Levelling rods on a robot arm end in bearings. This part holds one such bearing and joins it to the rod's shank.

Datum: the bearing's centre and middle plane.
- Bearing: sealed, double row, 20 x 42 x 16 mm. It must be replaceable without cutting the rod.
- Shank: steel tube, 16 mm outside, 3 mm wall, ending 50 mm from the centre.
- On one side, a 32 mm collar on the pivot pin begins 11 mm from the middle plane, and a wall stands at 15 mm.
- On the other, a cap of 48 mm diameter begins at 13 mm.
- Load: up to 3 kN push and pull along the shank, reversing in every cycle.
- All ends of both rods should use the same part: four per robot, 1,200 a year.
- It works in a damp hall.

The eye must weld to a tube and hold a bearing that can be changed. S355 flat bar, milled, serves both, and one part fits all four ends.

It is 24 mm thick, which leaves 1 mm to the cap and 3 mm to the wall. The 42 mm bore goes in 20 mm from one face and leaves a shoulder with a 37 mm opening. The bearing rests on this shoulder, centred in the thickness, and a circlip in a 44.5 mm groove holds it. The 37 mm opening also clears the pin's 32 mm collar, which reaches 1 mm into it.

The outside is 56 mm, so 7 mm of steel surrounds the bearing. A 24 mm square shank runs out to 75 mm from the centre, blended in with 20 mm radii. Its end has a socket, 16.5 mm wide and 25 mm deep, that guides the tube and leaves 3.75 mm of wall. At the mouth, where the weld goes, the 2 mm rounding of the edges leaves 1.75 mm of this flat above and below, so a 3 mm fillet weld runs 1 mm onto the rounding there.

S355 rusts in a damp hall, so the rod is painted after welding, with the bearing's bore, the shoulder and the groove masked. These stay bare, so they are greased before the bearing goes in; rust there would hold it fast.

The part in CadQuery (millimetres):

```python
"""Rod eye."""

import cadquery as cq

LEAD = 0.5  # lead-in chamfer of seats and shaft ends
EYE_BEARING = (20, 42, 16)
EYE_D = 56
EYE_W = 24
EYE_SHANK = 75
EYE_BLEND = 20
EYE_ROUND = 2
ROD_D = 16
EYE_MOUTH_D = 37
EYE_SOCKET = (ROD_D + 0.5, 25)  # a welding jig sets the distance between the eyes
CIRCLIP_GROOVE = (44.5, 1.85)  # DIN 472, 42

shank = cq.Workplane("XY").box(EYE_SHANK, EYE_W, EYE_W, centered=(False, True, True))

body = (
    cq.Workplane("XY")
    .circle(EYE_D / 2)
    .extrude(EYE_W / 2, both=True)
    .union(shank)
    .edges("|Z")
    .edges("<X")
    .fillet(EYE_BLEND)
    .faces("|Z")
    .edges()
    .fillet(EYE_ROUND)
)

# bearing seat, open at the bottom through the smaller mouth
body = (
    body.faces(">Z")
    .workplane(origin=(0, 0, 0))
    .cboreHole(EYE_MOUTH_D, EYE_BEARING[1], (EYE_W + EYE_BEARING[2]) / 2)
    .faces(">Z")
    .edges(cq.selectors.RadiusNthSelector(0))
    .chamfer(LEAD)
)

socket = (
    cq.Workplane("YZ", origin=(EYE_SHANK, 0, 0))
    .circle(EYE_SOCKET[0] / 2)
    .extrude(-EYE_SOCKET[1])
)
groove = (
    cq.Workplane("XY", origin=(0, 0, EYE_BEARING[2] / 2))
    .circle(CIRCLIP_GROOVE[0] / 2)
    .extrude(CIRCLIP_GROOVE[1])
)

result = body.cut(socket).cut(groove)
```
